Join a scanning head to the stem that it hangs on. Heights are from the centre of the ball joint above, y points to the head's back.

The stem is 14 mm thick, comes down on the axis to z = −92, and has an M5 thread across it along y at z = −74. The head's chassis is an upright plate from y = 0 to 8, with its top edge at z = −98. It has countersunk holes for M5 screws, put in from y = 0, at x 0, z −121 and −136. The head's shell surrounds your part: its opening is 36.6 mm wide up to z = −87 and then narrows in a 30° cone to 28.5 mm at z = −80.

The breast pushes the head up with 67 N; the joint passes up to 15 N m before it slips. The visible neck is wiped daily. The head must come off on site with one screw. 150 a year.

The stem is round and the chassis flat, so this is a turned piece with one milled seat, in painted aluminium.

It is 36 mm across, which leaves 0.3 mm to the shell. Above z = −87 it curves in to 17 mm at the top and so stays inside the shell's cone. A 14 mm bore, reamed 34 mm deep, takes the stem. One M5 screw from the back holds it; its head sits in a flat pocket with 2.5 mm of metal beneath.

Below z = −98 the front is milled away to y = 8. The chassis lies against this flat, and its top edge meets the step above, so the 67 N go straight into the hub and not through the screws. The remaining tongue is 10 mm thick, enough for two full M5 threads. Where it begins it has about 275 mm³ of section modulus, so 15 N m give 55 MPa.

The model, in FreeCAD:

```python
"""Pod hub."""

import math
import FreeCAD as App
import Part
from FreeCAD import Vector

STEM_D = 14
STEM_END = -92
CROSS_SCREW_Z = -74
HUB_R, HUB_TOP, HUB_FLARE, HUB_FOOT, HUB_SCREW_Z = 18, -59, -87, -142, (-121, -136)
CHASSIS_TOP = -98
CHASSIS_T = 8
CLEAR = {2: 2.4, 3: 3.4, 4: 4.5, 5: 5.5, 6: 6.6, 8: 9, 10: 11}
DOWN = Vector(0, 0, -1)
HUB_TOP_R, HUB_FLARE_R = 8.5, 55
HUB_SCREW_SEAT, HUB_SCREW_HEAD = 9.5, 10

# Turned body with a concave flare
p = Vector(HUB_R, 0, HUB_FLARE)
q = Vector(HUB_TOP_R, 0, HUB_TOP)
rise = HUB_FLARE_R - math.sqrt(HUB_FLARE_R ** 2 - (q - p).Length ** 2 / 4)
middle = (p + q) * 0.5 - Vector(q.z - p.z, 0, p.x - q.x).normalize() * rise
outline = Part.makePolygon([
    q,
    Vector(0, 0, HUB_TOP),
    Vector(0, 0, HUB_FOOT),
    Vector(HUB_R - 0.5, 0, HUB_FOOT),
    Vector(HUB_R, 0, HUB_FOOT + 0.5),
    p,
])
flare = Part.Arc(p, middle, q).toShape()
profile = Part.Face(Part.Wire(outline.Edges + [flare]))
hub = profile.revolve(Vector(0, 0, 0), Vector(0, 0, 1), 360)

# Room for the chassis
hub = hub.cut(Part.makeBox(2 * HUB_R, HUB_R + CHASSIS_T, CHASSIS_TOP - HUB_FOOT,
                           Vector(-HUB_R, -HUB_R, HUB_FOOT)))

# Stem bore with its drill point
depth = HUB_TOP - STEM_END + 1
bore = Part.makeCylinder(STEM_D / 2, depth + 0.5, Vector(0, 0, HUB_TOP + 0.5), DOWN)
point = Part.makeCone(STEM_D / 2, 0, 0.6 * STEM_D / 2, Vector(0, 0, HUB_TOP - depth), DOWN)
hub = hub.cut(bore.fuse(point))

# Cross screw: head recess and clearance hole into the stem bore
hub = hub.cut(Part.makeCylinder(HUB_SCREW_HEAD / 2, HUB_R,
                                Vector(0, HUB_SCREW_SEAT, CROSS_SCREW_Z), Vector(0, 1, 0)))
hub = hub.cut(Part.makeCylinder(CLEAR[5] / 2, 5.5,
                                Vector(0, HUB_SCREW_SEAT + 0.5, CROSS_SCREW_Z), Vector(0, -1, 0)))

# M5 threads, plain at the major diameter, through to the outside
for z in HUB_SCREW_Z:
    hub = hub.cut(Part.makeCylinder(5 / 2, HUB_R - CHASSIS_T + 2,
                                    Vector(0, CHASSIS_T - 0.5, z), Vector(0, 1, 0)))

result = hub.removeSplitter()
Part.show(result)
```
